The first gear of a small planetary reduction sits on the motor's shaft. It should give 3.9 to 1 with a fixed ring of 58 teeth.

Three acetal planets mesh with it: 19 teeth, module 0.55, pressure angle 25°, centres 10.725 mm from the axis. Counting from the shaft's shoulder, they lie between 1.65 and 9.65 mm. A planet carrier turns at 9.8 mm and must not be touched.

The shaft's seat is 6.015 mm in diameter and 9 mm long, with a flat 2.5 mm from the axis. The gear has to stay on without any other piece. A still rim of 14 mm bore surrounds its first 1.2 mm.

Peak torque is 0.24 N m, reversing, at 3,000 rpm in grease. Quiet running matters. We need 100,000 a year.

The ratio sets the teeth: 58 / (3.9 − 1) = 20. With 19-tooth planets that also gives the centre distance, 0.55 × 39 / 2 = 10.725 mm.

The gear is 9 mm long, as its seat is. It meshes over 7.35 mm of the planets and ends 0.8 mm before the carrier. Each of three teeth in mesh carries 240 / (3 × 5.5) = 15 N, which is light for sintered steel. Pressing and sintering forms the spur teeth without cutting, which pays at this quantity.

The bore is broached to 6.00 mm with its flat, so it presses on by 0.015 mm. Between bore and tooth roots 1.8 mm of metal remains to hold that press. Teeth are thinned by 0.04 mm as this gear's share of the backlash.

The model, in FreeCAD:

```python
"""Sun gear."""

import FreeCAD as App
import Part
from FreeCAD import Vector
from math import acos, cos, pi, radians, sin, tan

MODULE = 0.55
PRESSURE_ANGLE = 25
SUN = 20
BACKLASH = 0.08
SUN_W = 9
SUN_BORE = 6
SUN_FLAT = 2.5


def polar(radius, angle):
    return Vector(radius * cos(angle), radius * sin(angle), 0)


def involute(module, teeth, root, tip, thicker):
    """Teeth between two radii, the first on +x."""
    pitch, pressure = module * teeth / 2, radians(PRESSURE_ANGLE)
    foot = root + module / 5
    flank = []
    for radius in (foot + (tip - foot) * step / 5 for step in range(6)):
        roll = acos(min(1, pitch * cos(pressure) / radius))
        flank.append((radius, (pi * module / 2 + thicker) / (2 * pitch) + tan(pressure) - pressure - tan(roll) + roll))
    rise_points = [polar(radius, -half) for radius, half in flank]
    fall_points = [polar(radius, half) for radius, half in reversed(flank)]
    rise = Part.BSplineCurve()
    rise.interpolate(rise_points)
    fall = Part.BSplineCurve()
    fall.interpolate(fall_points)
    tooth = [
        rise.toShape(),
        Part.Arc(rise_points[-1], Vector(tip, 0, 0), fall_points[0]).toShape(),
        fall.toShape(),
        Part.Arc(fall_points[-1], polar(root, pi / teeth), polar(foot, 2 * pi / teeth - flank[0][1])).toShape(),
    ]
    edges = [edge.rotated(Vector(0, 0, 0), Vector(0, 0, 1), 360 * i / teeth) for i in range(teeth) for edge in tooth]
    return Part.Face(Part.Wire(edges))


def gear(teeth):
    return involute(MODULE, teeth, MODULE * (teeth / 2 - 1.25), MODULE * (teeth / 2 + 1), -BACKLASH / 2)


sun = gear(SUN).extrude(Vector(0, 0, SUN_W))
bore = Part.makeCylinder(SUN_BORE / 2, SUN_W)
flat = Part.makeBox(SUN_BORE, 2 * SUN_BORE, SUN_W, Vector(SUN_FLAT, -SUN_BORE, 0))
sun = sun.cut(bore.cut(flat))

result = sun
Part.show(result)
```
